In a compressed-air dryer, a heat exchanger hangs on the painted 0.8 mm steel back panel by four posts. The upper pair is held by a stiff bracket. The lower pair needs a part that leads its load to the cabinet's corner. In mm, x from the cabinet's middle, z from the floor:
- Lower posts: x 80 and 136, z 300. Each ends in a 22 mm round spacer, 4 mm ahead of the panel, and is held by an M6 screw from behind the panel.
- Panel holes near the corner: two of 5.1 mm, x 203, z 290 and 310.
- Side wall: inner face at x 219.2.
- Load: 3 kg of pipe, hung 311 mm to the right of the posts' middle, gives 9.2 N m. The pairs are 380 mm apart, so the lower one is pushed sideways with 24 N. Exchanger and pipe weigh about 10 kg, half of it on each pair. This weight hangs 71 mm ahead of the panel, and so presses the lower pair back with 18 N.
- The corner may be damp.
- 1200 dryers a year, one in each.

The gap between spacers and panel sets the thickness: 4 mm, so that the exchanger hangs parallel to the panel. Strength does not. Half the weight, 49 N, acts 95 mm from the rivets: 4.7 N m on about 990 mm³ at their holes is 5 MPa. The sideways 24 N adds 0.2 MPa. The 18 N toward the panel bends the plate across its thin side: if the panel gave no help, 1.7 N m on 86 mm³ would be 20 MPa. Together that is far below the 160 MPa or so at which 5052-H32 yields.

A flat plate of 5052-H32 aluminium is enough, laser cut and tumbled. It needs no coating in damp air, as the panel's paint keeps it off the steel.

It is 150 mm long, from beyond the far post to 6 mm short of the side wall. Two 4.8 mm rivets hold it 16 mm from that wall, where the panel's fold keeps the thin sheet from bending. Between posts and corner, the plate backs the panel.

The width of 42 mm gives each 22 mm spacer a full seat, with 10 mm to spare above and below. The screw holes are 6.6 mm, and the corners are rounded to 5 mm.

CAD program (build123d, mm):

```python
"""Exchanger strap. It leads the load of the lower posts to the cabinet's corner.

The origin is the middle of the face that lies on the panel, at x 138, z 300 in the cabinet.
Here x runs as in the cabinet, y points up, and z points forward, away from the panel."""

from build123d import *

PANEL_CORNER = 5
RIVET_HOLE = 4.9
M6_HOLE = 6.6
FLANGE_T = 4
STRAP, STRAP_X, STRAP_RIVET_X, STRAP_RIVET_PITCH = (150, 42), 138, 203, 20
CORE_X = 108
POST_SPAN = 56
POST_Z = (300, 680)
Z = Vector(0, 0, 1)
SIDES = (1, -1)
ON_FLOOR = (Align.CENTER, Align.CENTER, Align.MIN)
CUT = Mode.SUBTRACT
STRAP_RIVETS = [(STRAP_RIVET_X, POST_Z[0] + s * STRAP_RIVET_PITCH / 2) for s in SIDES]
POSTS = [(CORE_X + s * POST_SPAN / 2, z) for z in POST_Z for s in SIDES]


def drill(d, starts, way, depth):
    """Round holes from each start along way."""
    with Locations(*[Plane(start, z_dir=way) for start in starts]):
        Cylinder(d / 2, depth, align=ON_FLOOR, mode=CUT)


def pad(size, radius, plane=Plane.XY, places=((0, 0),)):
    """Rounded rectangles on a plane."""
    with BuildSketch(plane) as sketch:
        with Locations(*places):
            RectangleRounded(size[0], size[1], radius)
    return sketch.sketch


with BuildPart() as part:
    extrude(pad(STRAP, PANEL_CORNER), FLANGE_T)
    for d, places in ((RIVET_HOLE, STRAP_RIVETS), (M6_HOLE, POSTS[:2])):
        drill(d, [(x - STRAP_X, z - POST_Z[0], 0) for x, z in places], Z, FLANGE_T)

result = part.part
```
